- Left-hand guide of a server drive tray; it also brings two status lights to the front.
- Datum (mm): x forward from the drive's connector end, depth outward from the guide's inner face, z up from the tray's underside.
- Bay wall at depth 3.0, ±0.3. Guide ledge at z = 8.6; tray top at 26.7.
- Sheet liner on the inner face. Its tabs, 3.3 wide, come through at x = 20.5, 79.5 and 138.5, z = 17.4, and are folded over. Its side springs, 4 wide, come out at x = 49.3 and 118, z = 18.
- Screws for the drive: x = 28.5, 70.1 and 130.1, z = 19.75; heads 6 across, not to stand out.
- Light pipes 1.4 across: from x = 2.5 at z = 13.4 and 24, to x = 160.5, 4 lower.
- Front frame begins at x = 151, with a tenon from x = 151.1 to 153, 5.2 high and 1.5 deep at z = 17.4. Its side is open between sill and roof, from z = 2.8 to 25.1.
- A lug on the drive's pan, 4 high at z = 18.7, enters 1.35 deep at the rear and needs locating.
- UL 94 V-0. Quantity: 100,000 yearly.

Everything here must fit within 3 mm of depth, and the guide should take up its own play. I mould it in PC-ABS V0, 2.7 mm thick, with all openings pulled straight across the rail, so the mould needs no slides.

Grooves 1.6 deep in the inner face hold the light pipes, and the liner closes them in. The same face has the mortise for the tenon and a notch 4.2 high with a tapered mouth for the pan's lug.

The screw seats are countersunk 6.6 across. The tab windows have ledges that slope 13 degrees, so a tab can be bent past square and spring back tight.

Two bows under the rail, 0.9 thick, stand 0.5 mm proud and press on the ledge. A beam 20 × 5 mm, cut free by slits, arches 0.7 mm outward toward the bay's wall. With the wall at depth 3.3, an arch of 0.5 mm would stop 0.1 mm short and leave only the liner's side springs to bear there. This crest stands at 2.7 + 0.7 = 3.4, so the wall still presses it in by 0.1 mm. A wall at 2.7 presses the beam flat, and its length of 20 mm keeps the strain then to 12 × 0.9 × 0.7 / 20² = 1.9%. The rear end tapers to find the guides. A nose 2.5 mm thick closes the side of the front frame from z = 5.4 up to the roof.

The model, in FreeCAD:

```python
"""Button rail. The near rail: its nose closes the bezel's side and carries the light pipes to the front."""

import FreeCAD as App
import Part
from FreeCAD import Vector
from math import acos, cos, degrees, radians, sin, sqrt, tan

HEIGHT = 26.7
PLAY = 0.2
BASE_Z = 26.1
SIDE_HOLES, HOLE_Z = (28.5, 70.1, 130.1), BASE_Z - 6.35
CLEAR_D, SEAT_D = 3.8, 6.6  # with the pan left out, these take a 3.5-inch drive's 6-32 UNC tray screws with undercut heads of 6
LUG_Z = 18.7
LUG_W = 4
LUG_LEAD = 0.5
SHIELD_T = 0.15
RAIL_T = 2.7
RAIL_X, RAIL_Z, RAIL_TOP = 2.5, 8.9, 26.5
TIP_L, TIP_RISE, TIP_DROP = 16, 2.4, 0.5
BOWS_X, BOW_R, BOW_T, BOW_PROUD, BOW_ARC = (32, 131.5), 27, 0.9, 0.5, 46
NOTCH_L, NOTCH_H, NOTCH_ANGLE = 26, 1.5, 30
TABS_X, TAB_Z, TAB_WINDOW = (20.5, 79.5, 138.5), 17.4, (7.5, 3.5)
LEDGE_T, OVERBEND = 1.9, 13  # the ledge falls away by the tab's springback
TONGUES_X, TONGUE_Z, TONGUE_WINDOW = (49.3, 118), 18, (12, 4.8)
BEAM_X, BEAM_Z, BEAM_L, BEAM_W, BEAM_T, BEAM_PROUD, SLIT = 96, 18.6, 20, 5, 0.9, 0.7, 1
NOSE_X, NOSE_Z, NOSE_STEP, NOSE_SLIT_Z, NOSE_SLIT_L = 160.3, 5.4, 0.2, 22.4, 3
TENON_Z = 17.4
TENON_H = 5.2
GROOVE = 1.6
PIPES_Z, PIPE_BEND_X, PIPE_R, PIPE_DROP = (13.4, 24), 148, 8, 4  # run inside the rail
BEZEL_X = 151
BACK_T = 2
ROOF_T = 1.6
SHIELD_R = 4 * SHIELD_T
FOLD = SHIELD_R + SHIELD_T
WEB_X = (5, 149.6)
TONGUE_ROOT = -9.6
TAB_ROOT = -1.8


def polar(r, angle, x=0, z=0):
    return Vector(x + r * cos(radians(angle)), 0, z + r * sin(radians(angle)))


def line(a, b):
    return Part.LineSegment(a, b).toShape()


def arc(a, b, c):
    return Part.Arc(a, b, c).toShape()


def extrude_profile(edges, depth):
    """Extrude a closed profile in the XZ plane toward -y."""
    return Part.Face(Part.Wire(edges)).extrude(Vector(0, -depth, 0))


def extrude_polygon(points, depth):
    """Extrude a polygon of (x, z) points toward -y."""
    corners = [Vector(x, 0, z) for x, z in points]
    return Part.Face(Part.makePolygon(corners + corners[:1])).extrude(Vector(0, -depth, 0))


def pipe_run(t):
    """A light pipe runs straight along the rail, then steps down to its place at the front."""
    angle = degrees(acos(1 - PIPE_DROP / (2 * PIPE_R)))
    inner, outer = PIPE_R - t / 2, PIPE_R + t / 2
    rest_x, end_x = PIPE_BEND_X + 2 * PIPE_R * sin(radians(angle)), NOSE_X + PLAY

    def bend(r):
        return [polar(r, 90 - a, PIPE_BEND_X, -PIPE_R) for a in (0, angle / 2, angle)]

    def rest(r):
        return [polar(r, 270 - a, rest_x, PIPE_R - PIPE_DROP) for a in (angle, angle / 2, 0)]

    top_bend, top_rest = bend(outer), rest(inner)
    low_bend, low_rest = bend(inner), rest(outer)
    start_top, start_low = Vector(RAIL_X, 0, t / 2), Vector(RAIL_X, 0, -t / 2)
    end_top, end_low = Vector(end_x, 0, t / 2 - PIPE_DROP), Vector(end_x, 0, -t / 2 - PIPE_DROP)
    return extrude_profile([
        line(start_top, top_bend[0]),
        arc(*top_bend),
        arc(*top_rest),
        line(top_rest[-1], end_top),
        line(end_top, end_low),
        line(end_low, low_rest[-1]),
        arc(*reversed(low_rest)),
        arc(*reversed(low_bend)),
        line(low_bend[0], start_low),
        line(start_low, start_top),
    ], GROOVE)


def tab_window():
    """A window in a rail. Each tab is folded round the nose of a ledge, which lets it be bent past square."""
    nose, end = TAB_ROOT + FOLD + 0.05, TAB_WINDOW[0] / 2
    crest = LEDGE_T - SHIELD_R + SHIELD_R / tan(radians(45 - OVERBEND / 2))
    points = [(-end, 0), (-end, -RAIL_T), (end, -RAIL_T), (end, (end - nose) * tan(radians(OVERBEND)) - crest),
              (nose, -crest), (nose, 0), (-end, 0)]
    profile = Part.makePolygon([Vector(x, y, -TAB_WINDOW[1] / 2) for x, y in points])
    window = Part.Face(profile).extrude(Vector(0, 0, TAB_WINDOW[1]))
    corner = Vector(nose, -crest, 0)
    edge = min(window.Edges, key=lambda e: e.CenterOfMass.distanceToPoint(corner))
    return window.makeFillet(SHIELD_R, [edge])


def rail(bows_x, root_depth):
    """The rail's body with its bows, windows and screw seats. The inner face is y = 0, the outer face looks toward -y."""
    bow_z = RAIL_Z - BOW_PROUD + BOW_R
    body = extrude_polygon(
        [(RAIL_X, RAIL_Z + TIP_RISE), (RAIL_X + TIP_L, RAIL_Z), (BEZEL_X, RAIL_Z), (BEZEL_X, RAIL_TOP),
         (RAIL_X + TIP_L, RAIL_TOP), (RAIL_X, RAIL_TOP - TIP_DROP)], RAIL_T)
    tip_edges = [e for e in body.Edges
                 if e.CenterOfMass.x < RAIL_X + 0.01 and abs(e.CenterOfMass.y + RAIL_T / 2) < 0.01]
    body = body.makeFillet(1.2, tip_edges)

    notch_top = NOTCH_L / 2 - NOTCH_H / tan(radians(NOTCH_ANGLE))
    notch = extrude_polygon(
        [(-NOTCH_L / 2, 0), (NOTCH_L / 2, 0), (notch_top, NOTCH_H), (-notch_top, NOTCH_H)], RAIL_T)
    chord_z = NOTCH_H + 1
    chord = sqrt(BOW_R**2 - (bow_z - RAIL_Z - chord_z) ** 2)
    left, right = Vector(-chord, 0, chord_z), Vector(chord, 0, chord_z)
    bow = extrude_profile([arc(left, Vector(0, 0, -BOW_PROUD), right), line(right, left)], RAIL_T)
    for x in bows_x:
        place = Vector(x, 0, RAIL_Z)
        body = body.cut(notch.translated(place)).fuse(bow.translated(place))
    body = body.removeSplitter()
    top_edges = [e for e in body.Edges
                 if e.CenterOfMass.y < -RAIL_T + 0.01 and e.CenterOfMass.z > RAIL_TOP - 1]
    body = body.makeFillet(0.5, top_edges)

    window_l, window_h = TONGUE_WINDOW
    for x in TONGUES_X:
        # room for the tongues' roots
        body = body.cut(Part.makeBox(-TONGUE_ROOT, root_depth, window_h,
                                     Vector(x + TONGUE_ROOT, -root_depth, TONGUE_Z - window_h / 2)))
        body = body.cut(Part.makeBox(window_l, RAIL_T, window_h,
                                     Vector(x - window_l / 2, -RAIL_T, TONGUE_Z - window_h / 2)))

    outer, inner = BOW_R - BOW_T, BOW_R - BOW_T - SLIT
    middle = (outer + inner) / 2
    start, end = -90 - BOW_ARC / 2, -90 + BOW_ARC / 2
    bow_slit = extrude_profile([
        arc(polar(inner, start), polar(inner, -90), polar(inner, end)),
        arc(polar(inner, end), polar(middle, end) + polar(SLIT / 2, end + 90), polar(outer, end)),
        arc(polar(outer, end), polar(outer, -90), polar(outer, start)),
        arc(polar(outer, start), polar(middle, start) + polar(SLIT / 2, start - 90), polar(inner, start)),
    ], RAIL_T)
    for x in bows_x:
        body = body.cut(bow_slit.translated(Vector(x, 0, bow_z)))

    window = tab_window()
    for x in TABS_X:
        body = body.cut(window.translated(Vector(x, 0, TAB_Z)))

    for x in SIDE_HOLES:
        seat, inward = Vector(x, -RAIL_T, HOLE_Z), Vector(0, 1, 0)
        body = body.cut(Part.makeCylinder(CLEAR_D / 2, RAIL_T, seat, inward))
        body = body.cut(Part.makeCone(SEAT_D / 2, 0, SEAT_D / 2, seat, inward))
    return body


def arch(depth):
    z = BEAM_Z - BEAM_W / 2
    right, left = BEAM_X + BEAM_L / 2, BEAM_X - BEAM_L / 2
    a, b = Vector(right, 0, z), Vector(right, -depth, z)
    c, d = Vector(left, -depth, z), Vector(left, 0, z)
    crown = Vector(BEAM_X, -depth - BEAM_PROUD, z)
    profile = Part.Wire([line(a, b), arc(b, crown, c), line(c, d), line(d, a)])
    return Part.Face(profile).extrude(Vector(0, 0, BEAM_W))


part = rail(BOWS_X, GROOVE)

# thin arched beam that bears on the bay's wall
part = part.fuse(arch(RAIL_T)).cut(arch(RAIL_T - BEAM_T))

nose_t = RAIL_T - NOSE_STEP
nose = Part.makeBox(NOSE_X - BEZEL_X, nose_t, HEIGHT - ROOF_T - 0.05 - NOSE_Z, Vector(BEZEL_X, -nose_t, NOSE_Z))
nose_edges = [e for e in nose.Edges
              if e.CenterOfMass.x > NOSE_X - 0.01 and e.CenterOfMass.y < -nose_t + 0.01]
nose = nose.makeFillet(0.8, nose_edges)
part = part.fuse(nose).removeSplitter()

slit_depth = RAIL_T + BEAM_PROUD
for side in (-1, 1):
    slit_z = BEAM_Z + side * (BEAM_W + SLIT) / 2
    part = part.cut(Part.makeBox(BEAM_L, slit_depth, SLIT,
                                 Vector(BEAM_X - BEAM_L / 2, -slit_depth, slit_z - SLIT / 2)))
slit_end = NOSE_X - NOSE_SLIT_L + SLIT / 2
nose_slit = Part.makeBox(NOSE_SLIT_L, slit_depth, SLIT, Vector(slit_end, -slit_depth, NOSE_SLIT_Z - SLIT / 2)).fuse(
    Part.makeCylinder(SLIT / 2, slit_depth, Vector(slit_end, -slit_depth, NOSE_SLIT_Z), Vector(0, 1, 0)))
part = part.cut(nose_slit)

pipe = pipe_run(GROOVE)
for z in PIPES_Z:
    part = part.cut(pipe.translated(Vector(0, 0, z)))

mortise_h = TENON_H + 0.1
mortise = Part.makeBox(BACK_T, GROOVE, mortise_h, Vector(BEZEL_X + 0.05, -GROOVE, TENON_Z - mortise_h / 2))

# notch for the pan's lug
lug_half = (LUG_W + PLAY) / 2
lug_notch = extrude_polygon(
    [(0, -lug_half - LUG_LEAD), (LUG_LEAD, -lug_half), (WEB_X[0] - RAIL_X, -lug_half),
     (WEB_X[0] - RAIL_X, lug_half), (LUG_LEAD, lug_half), (0, lug_half + LUG_LEAD)],
    GROOVE).translated(Vector(RAIL_X, 0, LUG_Z))
part = part.cut(mortise).cut(lug_notch)

result = part.removeSplitter()
Part.show(result)
```
